Design the plate on top of the mixer's moving head, 10,000 a year. It carries a removable rubber pad or a tube holder, takes 30 N anywhere, and keeps spills out of the drive hole below. Datum: head centre and plate top, z 0.

- Pad and holders fit an edge 71 mm square, corners R7, 2 thick, with notches 18 long and 1 deep at mid-side. The pad hooks 1.2 mm under the corners, with a lip that slopes in to its tip at z -2.3, and reaches down to z -3.5.
- Three carrier bosses end at z -4.6, on radius 15 at 30, 150 and 270 degrees, for 2.9 mm tapping screws (heads 5.5 x 2.4).
- A rubber button fills a 15 mm central hole; its flange, 17.4 across, presses up at z -2.
- Fixed below is a dam 46 mm across, top at z -5.6, on a rim at z -9.1. Your centre circles 2 mm round its axis at 3,200 rpm; keep 1 mm clear.

Ethanol and bleach wipes are normal.

The edge is given, so the work is underneath. I mould the plate in ABS, 2 mm thick.

Against spills, a round collar 55 mm across hangs down outside the dam and ends 2.5 mm below the dam's top. Water that runs down it drips off outside. At the closest point of the orbit, 1.2 mm stays free beside the dam and about 1.1 mm above the rim.

A square skirt, 65 mm across, stiffens the edge and leaves 3 mm of ledge along the sides, 2 mm of it flat. Across the corners, where the pad hooks, the edge is R7 and the skirt R1, so that only 1.8 mm is left, 0.8 mm of it flat. The sloping hooks still clear the skirt's rounded root there, by about 0.2 mm. Between radius 20 and the collar the plate is 3.5 mm thick. The roots of skirt and collar are rounded R1.

The screw seats are 10.5 mm bosses, 2.6 mm deep, under counterbores of the same depth. The heads end 0.2 mm below the surface, clear of the pad, with 2 mm of plastic still under them.

CAD program (CadQuery, mm):

```python
"""Top plate. Here z 0 is the underside of the 2 mm edge, so the brief's datum, the plate's top, lies at z 2.
PLATE_Z, PLATE_SEAT, SKIRT_Z and COLLAR_Z are heights above the bench."""

import math
import cadquery as cq

DRAFT = 1
CORNER_R = 1
BOSS_R = 15
PLATE_Z, PLATE_T, PLATE_W, PLATE_R, PLATE_WELL = 75.8, 2, 71, 7, 2.6
PLATE_SEAT = PLATE_Z - PLATE_WELL
SKIRT_W, SKIRT_Z, COLLAR_D, COLLAR_Z = 65, 71, 55, 69.7
PLATE_WEB, WEB_R = 1.5, 20  # the plate is this much thicker from here out to the collar
BUTTON_D = 15


def slope(angle):
    return math.tan(math.radians(angle))


def plate_screws(z=0):
    """A workplane at height z with a point at each of the plate's screws."""
    return cq.Workplane("XY", origin=(0, 0, z)).polarArray(BOSS_R, 30, 360, 3)


def pegs(d, h, z=0):
    """Drafted rounds at the plate's screws, d across at their tips, which lie h below their roots at z."""
    return plate_screws(z).circle(d / 2 + h * slope(DRAFT)).extrude(-h, taper=DRAFT)


def rounded_square(w, r):
    return cq.Sketch().rect(w, w).vertices().fillet(r)


def level_edges(z, inner, outer):
    """Selects the edges that lie flat at height z, within the outer half width but not within the inner one."""
    def within(w):
        return cq.selectors.BoxSelector((-w, -w, z - 0.1), (w, w, z + 0.1), boundingbox=True)

    return within(outer) - within(inner)


def make_top_plate():
    """Its edge takes the pad; the touch button fills the hole in its middle."""
    # flange, with notches for a tray's tabs
    notches = (
        cq.Workplane("XY")
        .polarArray(PLATE_W / 2, 0, 360, 4)
        .rect(2, 18)
        .extrude(PLATE_T)
        .edges("|Z")
        .fillet(0.8)
    )
    flange = (
        cq.Workplane("XY")
        .rect(PLATE_W, PLATE_W)
        .extrude(PLATE_T)
        .edges("|Z")
        .fillet(PLATE_R)
        .cut(notches)
        .cut(cq.Workplane("XY").circle(BUTTON_D / 2).extrude(PLATE_T))
    )

    skirt = (
        cq.Workplane("XY")
        .placeSketch(rounded_square(SKIRT_W, 1))
        .extrude(SKIRT_Z - PLATE_Z, taper=DRAFT)
        .cut(
            cq.Workplane("XY")
            .placeSketch(rounded_square(SKIRT_W - 3.6, 1.5))
            .extrude(SKIRT_Z - PLATE_Z, taper=-DRAFT)
        )
    )

    r, low = COLLAR_D / 2, COLLAR_Z - PLATE_Z  # the collar hangs down outside the housing's dam
    collar = (
        cq.Workplane("XZ")
        .polyline([
            (r + 0.1, 0),
            (r, low),
            (r - 1.3, low),
            (r - 1.4, -PLATE_WEB),
            (WEB_R, -PLATE_WEB),
            (WEB_R - PLATE_WEB, 0),
        ])
        .close()
        .revolve(360, (0, 0, 0), (0, 1, 0))
    )

    # Skirt and collar are rounded at their roots
    roots = level_edges(0, WEB_R, SKIRT_W / 2 + 0.5) + level_edges(-PLATE_WEB, WEB_R + 1, r)
    plate = flange.union(skirt).union(collar).edges(roots).fillet(CORNER_R)

    return (
        plate
        .union(pegs(10.5, PLATE_Z - PLATE_SEAT))
        .cut(plate_screws().circle(3 / 2).extrude(10, both=True))
        .cut(pegs(6, PLATE_WELL, z=PLATE_T))
    )


result = make_top_plate()
```
